This bracket joins a washing head to the saddle of its slide, and also carries the steel flag that trips the slide's sensors.

Origin: the middle of the saddle's top face, which is 102 mm across the slide and 60 mm along it.
- Saddle: two M5 threads on the centreline, 16 mm either side of the middle along the slide.
- Head: a flat pad at 17 mm height, held by two M5 screws from above, 35 mm either side across the slide.
- Link plates on both end faces: two M3 screws each, 9 mm either side, 13 mm up.
- Flag: its inner face 63 mm to the right, two M4 screws 20 mm apart along the slide, 26 mm below the origin.
- Sensors: they reach out to 59 mm on the right, with their tops 34 mm below the origin.

The head weighs 100 N with water. If one row of jets fails, it tips across the slide with up to 28 N m. Constant spray. Ten a year.

The bracket is a table with a leg. An 8 mm top plate carries the head's pad at 17 mm. A 30 mm wide rib under its middle and a 5 mm foot at the left edge stand on the saddle.

The two M5 screws go down through the rib. Their heads are sunk 5.5 mm, since the pad covers them. Tipping by 28 N m over the rib's half width of 15 mm pulls 930 N on each screw, which M5 bears easily. The head's own screws have threads through the full 8 mm.

On the right the top plate runs on to 63 mm, and a 5 mm leg hangs from it. The flag screws to the leg's outer face, which leaves 4 mm to the sensors. The leg ends 32 mm below the saddle's top, 2 mm above them.

I mill it from one block of 6061, so that no joint can shift the flag's gap, tap the sides in a jig, and anodise it.

The model, in build123d:

```python
"""Head bracket. The saddle's top face, the brief's origin, lies at z = 57 here."""

import math
from collections import namedtuple
from functools import cache
from build123d import *

X, Y, Z = Vector(1, 0, 0), Vector(0, 1, 0), Vector(0, 0, 1)
SIDES = (-1, 1)  # near and far, or left and right
G14, G12 = 13.2, 21  # pipe threads G 1/4 and G 1/2, ISO 228
PITCH = {3: 0.5, 4: 0.7, 5: 0.8, 6: 1, 8: 1.25, 10: 1.5, 12: 1.5, 16: 1.5, 20: 1.5, 25: 1.5, G14: 1.337, G12: 1.814}
TAP_DRILL = {3: 2.5, 4: 3.3, 5: 4.2, 6: 5, 8: 6.8, 10: 8.5, 12: 10.5, 16: 14.5, 20: 18.5, G14: 11.8, G12: 19}
CLEARANCE = {3: 3.4, 4: 4.5, 5: 5.5, 6: 6.6, 8: 9, 10: 11}
COUNTERBORE = {3: 6.5, 4: 8, 5: 9.5, 6: 11, 8: 14}
TABLE = (94, 60)
FLAG_Z = 31
FLAG_SCREWS = (-10, 10)
SADDLE_W = 102
SADDLE_Z = (47, 57)
BRACKET_Z, BRACKET_DOG, BRACKET_RIB, BRACKET_FOOT, BRACKET_BOLTS = (66, 74), (58, 63, 25), 30, 5, (-16, 16)
LINK_Z = 61
LINK_SCREWS = (18, 18)
CROSSBAR_BOLTS = (-35, 35)
Bore = namedtuple("Bore", "at way d depth screw thread through sink cone ream", defaults=(0, 0, True, None, 0, False))


def place(at=(0, 0, 0), x=None, z=Z):
    """A place whose own z and x axes point as given."""
    return Plane(origin=at, x_dir=x or (X if abs(z.X) < 0.5 else Y), z_dir=z).location


def row(count, pitch):
    return [(k - (count - 1) / 2) * pitch for k in range(count)]


def plain(d, points, way, depth, **more):
    return [Bore(Vector(p), way, d, depth, **more) for p in points]


def clear(m, points, way, depth, sink=0, **more):
    """Clearance holes for screws of size m, counterbored so deep."""
    return plain(CLEARANCE[m], points, way, depth, screw=m, sink=(COUNTERBORE[m], sink) if sink else None, **more)


def tapped(m, points, way, depth, through=False):
    return plain(TAP_DRILL[m], points, way, depth if through else depth + math.ceil(2 * PITCH[m]), screw=m, thread=depth, through=through)


def spun(outline, mode=Mode.ADD):
    """Revolves an outline of (radius, z) points about z."""
    with BuildSketch(Plane.XZ) as half:
        Polygon(*outline, align=None)
    return revolve(half.sketch, Axis.Z, mode=mode)


@cache
def hole_shape(d, depth, screw, thread, through, sink, cone):
    steps = [(screw / 2, 0), (screw / 2, -thread), (d / 2, -thread)] if thread else [(d / 2, 0)]
    if sink:
        steps = [(sink[0] / 2, 0), (sink[0] / 2, -sink[1]), (d / 2, -sink[1])]
    if cone:
        steps = [(cone / 2, 0), (d / 2, (d - cone) / 2)]
    tip = [(0, -depth)] if through else [(0, -depth - 0.3 * d)]
    wall = steps[:2] if thread == depth else steps + [(d / 2, -depth)]
    with BuildPart() as hole:
        spun([(0, 0), *wall, *tip])
    return hole.part.solid()


def drill(holes):
    """Cuts a list of holes into the piece that is being built."""
    if holes:
        add([place(h.at, z=-h.way) * hole_shape(*h[2:9]) for h in holes], mode=Mode.SUBTRACT)


def block(xs, ys, zs, mode=Mode.ADD):
    """A box between limits; a single number is a width about the middle."""
    xs, ys, zs = [sorted(v) if isinstance(v, (tuple, list)) else (-v / 2, v / 2) for v in (xs, ys, zs)]
    with Locations((xs[0], ys[0], zs[0])):
        Box(xs[1] - xs[0], ys[1] - ys[0], zs[1] - zs[0], align=Align.MIN, mode=mode)


def link_taps(z):
    return [h for s in SIDES for h in tapped(3, [(x, s * TABLE[1] / 2, z) for x in row(2, LINK_SCREWS[0])], Y * -s, 7)]


BRACKET_SCREWS = clear(5, [(0, y, BRACKET_Z[1]) for y in BRACKET_BOLTS], -Z, BRACKET_Z[1] - SADDLE_Z[1], 5.5)
HEAD_BRACKET_HOLES = BRACKET_SCREWS + tapped(5, [(x, 0, BRACKET_Z[1]) for x in CROSSBAR_BOLTS], -Z, BRACKET_Z[1] - BRACKET_Z[0], True) + link_taps(LINK_Z + LINK_SCREWS[1] / 2)
FLAG_TAPS = tapped(4, [(BRACKET_DOG[1], y, FLAG_Z) for y in FLAG_SCREWS], -X, BRACKET_DOG[1] - BRACKET_DOG[0], True)
HEAD_BRACKET_HOLES += FLAG_TAPS
holes = HEAD_BRACKET_HOLES

with BuildPart() as bracket:
    block((-SADDLE_W / 2, BRACKET_DOG[1]), TABLE[1], BRACKET_Z)
    block((-SADDLE_W / 2, BRACKET_FOOT - SADDLE_W / 2), TABLE[1], (SADDLE_Z[1], BRACKET_Z[0]))
    block(BRACKET_RIB, TABLE[1], (SADDLE_Z[1], BRACKET_Z[0]))
    block(BRACKET_DOG[:2], TABLE[1], (BRACKET_DOG[2], BRACKET_Z[0]))  # carries the sensor flag
    drill(holes)

result = bracket.part
```
